The shaft of a 5000 rpm servo motor carries everything that turns. Stations run rearward from the mounting face.

- Output, -40 to 0 mm: 16 mm j6, a 5 × 5 × 25 mm key flush with the tip, M5 thread in the end.
- Front bearing, 17 mm bore, 11.5 to 23.5 mm. It locates the shaft both ways.
- Magnet core, 21 mm bore, 34 to 59.4 mm.
- Brake hub, 19 mm bore, 67.8 to 79.8 mm, with a 4 × 4 × 8 mm key; up to 5.4 Nm. Behind it the brake surrounds the shaft with a 20.5 mm bore, 82 to 111.5 mm.
- Rear bearing, 15 mm bore, 112 to 123 mm.
- Encoder: 1:10 cone, 9.25 mm across at the shaft's end, 126 mm. An M5 screw draws it in and reaches forward to 101 mm.
- Loads: 350 N sideways at -20 mm, and 3.61 Nm peak.
- Core, hub and rear bearing go on from the rear.
- 12,000 a year.

Bending in rotation governs, together with true running of the seats. Steel C45 is turned from bar, its keyways are milled, and the seats are ground between centres.

A 23 mm collar separates the front bearing from the core and gives both a shoulder. Behind it the seats fall from 21.03 to 19.01 to 15.01 mm, so each part slides freely over the seats behind its own. The core has 0.03 mm of interference; the hub and bearings have 0.01 mm. Retaining rings in grooves hold the front bearing against the collar and the hub against its shoulder.

Where a seat meets its shoulder, a relief 2 mm wide and 0.3 mm deep gives the grinding wheel room. The one under the front bearing's rear end, 16.4 mm across, is stressed most: 12.6 Nm gives 29 MPa, which C45 bears easily even with the notch.

The encoder's cone is ground true to the rear journal. The M5 thread ahead of it gives the screw 14 mm of engagement.

The model, in CadQuery:

```python
"""Shaft."""

from math import radians, tan
import cadquery as cq

PITCH = {3: 0.5, 4: 0.7, 5: 0.8}
DRILL_POINT = 140
LEAD_IN = 0.5
FRONT_BEARING_AT = 11.5
FRONT_BORE = 17
FRONT_WIDTH = 12
REAR_BEARING_AT = 112
REAR_BORE = 15
SHAFT_D, SHAFT_TIP, END_THREAD, CENTRE_MOUTH = 16, -40, 12.5, 7
KEY = 5
KEYWAY_DEPTH = 3
KEYWAY_END = -8
COLLAR_D, CORE_SEAT_D, HUB_SEAT_D, SHAFT_STEP = 23, 21, 19, 0.4
SHAFT_GROOVE_D = 16.2
SHAFT_GROOVE_W = 1.1
RELIEF_W, RELIEF_DEPTH = 2, 0.3
HUB_GROOVE_D = 18
HUB_GROOVE_W = 1.3
HUB_RING_LAND = 1.5
SHAFT_END, TAPER_D, TAPER, TAPER_DEPTH, TAPER_MOUTH, CENTRE_THREAD = 126, 9.25, 0.1, 11, 10.2, 15.5  # encoder cone 9.25, 1:10, with M5
PRESS, LIGHT_PRESS = 0.03, 0.01
STACK_AT, MAGNET_LENGTH = 34, 25.4
HUB_AT = 67.8
HUB_LENGTH = 12
HUB_KEY, HUB_KEY_LENGTH, HUB_KEYWAY_DEPTH = 4, 8, 2.5


def lean(depth, angle):
    """How far a slope at that angle rises over that length."""
    return depth * tan(radians(angle))


def section(points):
    """A sketch of (radius, z) corners, to revolve about Z."""
    return cq.Workplane("XZ").polyline(points).close()


def tapped(d, depth):
    """A tapped hole from z = 0 down, drilled three pitches deeper."""
    drill = (d - PITCH[d]) / 2
    bottom = -depth - 3 * PITCH[d]
    return section([(0, 0), (d / 2, 0), (d / 2, -depth), (drill, -depth), (drill, bottom),
                    (0, bottom - lean(drill, 90 - DRILL_POINT / 2))]).revolve()


FRONT_SHOULDER = FRONT_BEARING_AT + FRONT_WIDTH


def relieved(d, z, way):
    """Corners of the grinding relief where a seat meets its shoulder; way is +1 if the seat lies behind the shoulder."""
    return [(d / 2 - RELIEF_DEPTH, z), (d / 2 - RELIEF_DEPTH, z + way * RELIEF_W), (d / 2, z + way * RELIEF_W)][::way]


HUB_END = HUB_AT + HUB_LENGTH
CORE_SEAT_END, HUB_SEAT_END = STACK_AT + MAGNET_LENGTH, HUB_END + HUB_GROOVE_W + HUB_RING_LAND
FRONT_JOURNAL, REAR_JOURNAL = FRONT_BORE + LIGHT_PRESS, REAR_BORE + LIGHT_PRESS
CORE_JOURNAL, HUB_JOURNAL = CORE_SEAT_D + PRESS, HUB_SEAT_D + LIGHT_PRESS
HUB_KEY_AT = HUB_AT + RELIEF_W + 0.5 + HUB_KEY_LENGTH / 2

neck, waist = (CORE_SEAT_D - SHAFT_STEP) / 2, (HUB_SEAT_D - SHAFT_STEP) / 2
shaft = section([
    (0, SHAFT_TIP), (SHAFT_D / 2 - LEAD_IN, SHAFT_TIP), (SHAFT_D / 2, SHAFT_TIP + LEAD_IN), (SHAFT_D / 2, 0), (FRONT_JOURNAL / 2, LEAD_IN),
    *relieved(FRONT_JOURNAL, FRONT_SHOULDER, -1), (COLLAR_D / 2, FRONT_SHOULDER), (COLLAR_D / 2, STACK_AT),
    *relieved(CORE_JOURNAL, STACK_AT, 1), (CORE_JOURNAL / 2, CORE_SEAT_END), (neck, CORE_SEAT_END + 1), (neck, HUB_AT),
    *relieved(HUB_JOURNAL, HUB_AT, 1), (HUB_JOURNAL / 2, HUB_SEAT_END), (waist, HUB_SEAT_END + 1), (waist, REAR_BEARING_AT),
    *relieved(REAR_JOURNAL, REAR_BEARING_AT, 1), (REAR_JOURNAL / 2, SHAFT_END - LEAD_IN), (REAR_JOURNAL / 2 - LEAD_IN, SHAFT_END),
    (TAPER_D / 2, SHAFT_END), ((TAPER_D - TAPER * TAPER_DEPTH) / 2, SHAFT_END - TAPER_DEPTH), (0, SHAFT_END - TAPER_DEPTH),
]).revolve()

for z, d, width in ((FRONT_BEARING_AT - SHAFT_GROOVE_W, SHAFT_GROOVE_D, SHAFT_GROOVE_W), (HUB_END, HUB_GROOVE_D, HUB_GROOVE_W)):
    shaft = shaft.cut(cq.Workplane("XY", origin=(0, 0, z)).circle(COLLAR_D / 2).circle(d / 2).extrude(width))

shaft = shaft.cut(tapped(5, END_THREAD).rotate((0, 0, 0), (1, 0, 0), 180).translate((0, 0, SHAFT_TIP)))

# 60 degree centres
for z, mouth, way in ((SHAFT_TIP, CENTRE_MOUTH, 1), (SHAFT_END, TAPER_MOUTH, -1)):
    shaft = shaft.cut(section([(0, z), (mouth / 2, z), (0, z + way * lean(mouth / 2, 60))]).revolve())

shaft = shaft.cut(tapped(5, CENTRE_THREAD).translate((0, 0, SHAFT_END - TAPER_DEPTH)))

shaft = shaft.cut(
    cq.Workplane("ZX", origin=(0, SHAFT_D / 2 - KEYWAY_DEPTH, SHAFT_TIP))
    .slot2D(2 * (KEYWAY_END - SHAFT_TIP), KEY - PRESS)
    .extrude(KEY)
)
shaft = shaft.cut(
    cq.Workplane("ZX", origin=(0, HUB_SEAT_D / 2 - HUB_KEYWAY_DEPTH, HUB_KEY_AT))
    .slot2D(HUB_KEY_LENGTH, HUB_KEY - PRESS)
    .extrude(HUB_KEY)
)

result = shaft
```
